- This gear passes the swivel motor's torque into a hollow reducer, in the greased gear room of a robot's turret.
- Datum: the reducer's input face, z = 0, upward positive.
- Reducer input: pilot Ø116 mm, 4 high; six M6 threads on a 134 circle.
- Motor pinion: module 2, 32 teeth, 20° pressure angle, axis 150 mm away, teeth from z −0.5 to 23.5.
- Support bearing: 120 × 150 × 16 mm, from z 24 to 40, with its outer ring in the turret.
- A cable tube, Ø100, passes through the middle.
- Room: Ø252 round the gear, up to z 24.
- Duty: 210 N·m peak, 870 rpm, both directions.
- Quantity: 300 a year.

A 32-tooth pinion at 150 mm centres fixes 118 teeth of module 2. The tips come to 240 mm, 6 clear of the room all round.

I turn the gear from a 42CrMo4 ring, hob it and harden the teeth by induction. The bearing and pilot seats are ground last, so hardening can't spoil them.

The teeth are 20 mm wide and lie wholly within the pinion's width. Peak tooth force is 210 / 0.118 = 1.8 kN, which gives about 100 MPa at the root: 1,780 / (20 × 2 × 0.45).

Above the teeth a hollow neck carries the bearing on a 120 mm seat, against a 126 mm shoulder. The bearing's own corner, at least 1 mm, starts the ring's flat face at 122 or more. A 122.5 shoulder clears the screw heads, but its 0.5 mm chamfer ends the flat at 121.5 mm, so the two never meet. At 126 the flat reaches 125, up to 1.5 mm past the corner. The six counterbores bite into this shoulder as far as 123, so they are carried up through it to z 24 for the screw heads. The neck's 106 mm bore leaves 3 mm round the cable tube and 7 mm of wall under the bearing. A recess 116 wide and 5 deep fits over the 4 mm pilot, so the flat face seats first. The six screw heads are sunk 6.5 mm, below the gear's top face.

The model, in CadQuery:

```python
"""Centre gear."""

import math
import cadquery as cq

LEAD_IN = 0.5
TIGHT = 0.01
CLEAR = {6: 6.6}
COUNTERBORE = {6: 11}


def polar(radius, angle):
    return radius * math.cos(math.radians(angle)), radius * math.sin(math.radians(angle))


PRESSURE_ANGLE = 20
BACKLASH = {2: 0.2}


def flank(module, count, backlash, past=0.0):
    """Points (radius, half the tooth's angle) up an involute flank."""
    pitch, alpha = module * count / 2, math.radians(PRESSURE_ANGLE)
    base, root, tip = pitch * math.cos(alpha), pitch - 1.25 * module, pitch + module + past
    points = []
    for k in range(6):
        r = root + (tip - root) * k / 5
        roll = math.acos(min(base / r, 1))
        points.append((r, math.degrees((math.pi * module - backlash) / (4 * pitch) + math.tan(alpha) - alpha - math.tan(roll) + roll)))
    return points


def tooth_gap(module, count, start, end):
    """The gap after the tooth on +x."""
    side, step = flank(module, count, BACKLASH[module], 0.1), 360 / count
    low, high = [polar(r, a) for r, a in side], [polar(r, step - a) for r, a in side]
    return (
        cq.Workplane("XY", origin=(0, 0, start - 1))
        .moveTo(*low[0])
        .spline(low[1:], includeCurrent=True)
        .lineTo(*polar(side[-1][0] + 1, step / 2))
        .lineTo(*high[-1])
        .spline(high[-2::-1], includeCurrent=True)
        .close()
        .extrude(end - start + 2)
    )


MODULE, COUNT, TEETH_END = 2, 118, 20
TIP_RADIUS = MODULE * (COUNT + 2) / 2
BEARING_SEAT = (120 + TIGHT) / 2

# The shoulder reaches past the bearing's corner, and the screws' counterbores are carried up through it
CENTRE_GEAR_SECTION = [
    (58 + LEAD_IN, 0),
    (TIP_RADIUS - LEAD_IN, 0),
    (TIP_RADIUS, LEAD_IN),
    (TIP_RADIUS, TEETH_END - LEAD_IN),
    (TIP_RADIUS - LEAD_IN, TEETH_END),
    (63, TEETH_END),
    (63, 24 - LEAD_IN),
    (63 - LEAD_IN, 24),
    (BEARING_SEAT, 24),
    (BEARING_SEAT, 39 - LEAD_IN),
    (BEARING_SEAT - LEAD_IN, 39),
    (53 + LEAD_IN, 39),
    (53, 39 - LEAD_IN),
    (53, 5 + LEAD_IN),
    (53 + LEAD_IN, 5),
    (58, 5),
    (58, LEAD_IN),
]

part = cq.Workplane("XZ").polyline(CENTRE_GEAR_SECTION).close().revolve(360, (0, 0, 0), (0, 1, 0))

# Spur teeth, the first on +x
gap = tooth_gap(MODULE, COUNT, 0, TEETH_END)
part = part.cut(cq.Workplane("XY").polarArray(0, 0, 360, COUNT).eachpoint(gap.val()))

# Bolt holes, counterbored from above the shoulder
result = (
    part.copyWorkplane(cq.Workplane("XY", origin=(0, 0, TEETH_END + 5)))
    .polarArray(134 / 2, 0, 360, 6)
    .cboreHole(CLEAR[6], COUNTERBORE[6], 6.5 + 5)
)
```
